Trays are stacked by hand into a bay and also pass through its open bottom; upright guides at the bay's ends keep the stack in line. Each guide stands on an upright plate and enters a groove in the tray's end, 10 mm wide at the foot, with its floor 39.5 mm from the plate's face. The plate reaches 312 mm above the table and has slotted holes for M4 screws at 170 and 290 mm, and 3 mm pins at 185 and 275 mm, all on the guide's centre line. The screws enter the guide by 10 mm and the pins by 5 mm; the lower pin is round, the upper a diamond pin that gives way up and down. The lowest tray rests at 128 mm. A tray set down 4 mm to one side should find its own way in. Side load is at most 11 N, the weight of seven trays. At eight per machine, 960 are needed a year.

The tray needs a straight, smooth edge that it can't jam on. I mill an 8 mm thick blade from 6061 flat bar and anodise it. In the 10 mm groove it leaves 1 mm each side, and its nose stands 39 mm from the plate, 0.5 mm short of the groove's floor.

The top 12 mm slopes back by 6 mm and is chamfered from both sides to a ridge 1 mm wide. The ridge still enters the groove with the tray 5 - 0.5 = 4.5 mm aside, and its flanks then push the tray across.

The guide runs from 120 to 312 mm. Its lowest 8 mm is also bevelled, by 4 mm, for trays that come up from below, and the nose has its full depth where the lowest tray rests.

Two 3 mm holes, 6 mm deep, set the position on the pins. Two M4 threads only clamp.

The model, in CadQuery:

```python
"""Stack guide. z is the height above the table; x starts in the middle of the 10 mm plate, so the plate's face is at x = 5."""

from math import ceil
import cadquery as cq

SIDES = (-1, 1)
NORTH = (0, 1, 0)
PITCH = {2: 0.4, 2.5: 0.45, 3: 0.5, 4: 0.7, 5: 0.8, 6: 1.0, 8: 1.25, 12: 1.75}
BAY_HALF = 111
CROSS_T = 10
CROSS_Z = (155, 312)
TRAY_L = 140
GUIDE_T = 8
GROOVE_DEEP = 3.5
TRAY_END = BAY_HALF - TRAY_L / 2
GUIDE_SCREWS, GUIDE_DOWELS, GUIDE_FOOT, GUIDE_NOSE, GUIDE_RAMP, GUIDE_LAND = (170, 290), (185, 275), 120, TRAY_END + GROOVE_DEEP - 0.5, (6, 12), 1
PIN_D = 3


def bore(body, heights, d, depth):
    """Blind holes from the guide's back, at these heights."""
    holes = (
        cq.Workplane("YZ", origin=(CROSS_T / 2, 0, 0))
        .pushPoints([(0, z) for z in heights])
        .circle(d / 2)
        .extrude(depth)
    )
    return body.cut(holes)


def tapped(body, heights, m, engaged):
    """A blind thread for a screw that goes in so far, with the tap drill's hole beyond it."""
    thread = ceil(engaged + 1.5 * PITCH[m])
    body = bore(body, heights, m, thread)
    return bore(body, heights, round((m - PITCH[m]) * 20) / 20, thread + ceil(2 * PITCH[m]))


back, nose, top, (run, drop) = CROSS_T / 2, GUIDE_NOSE, CROSS_Z[1], GUIDE_RAMP
guide = (
    cq.Workplane("XZ")
    .polyline([(back, GUIDE_FOOT), (nose - 4, GUIDE_FOOT), (nose, GUIDE_FOOT + 8), (nose, top - drop), (nose - run, top), (back, top)])
    .close()
    .extrude(GUIDE_T / 2, both=True)
)

ramp = cq.Plane(origin=(nose - run, 0, top), xDir=NORTH, normal=(-run, 0, drop))
for side in SIDES:
    bevel = (
        cq.Workplane(ramp)
        .polyline([(side * (GUIDE_LAND / 2 + y), into) for y, into in ((0, 0), (GUIDE_T, GUIDE_T), (GUIDE_T, 0))])
        .close()
        .extrude(3 * drop, both=True)
    )
    guide = guide.cut(bevel)

guide = tapped(guide, GUIDE_SCREWS, 4, 10)
guide = bore(guide, GUIDE_DOWELS, PIN_D, 6)

result = guide
```
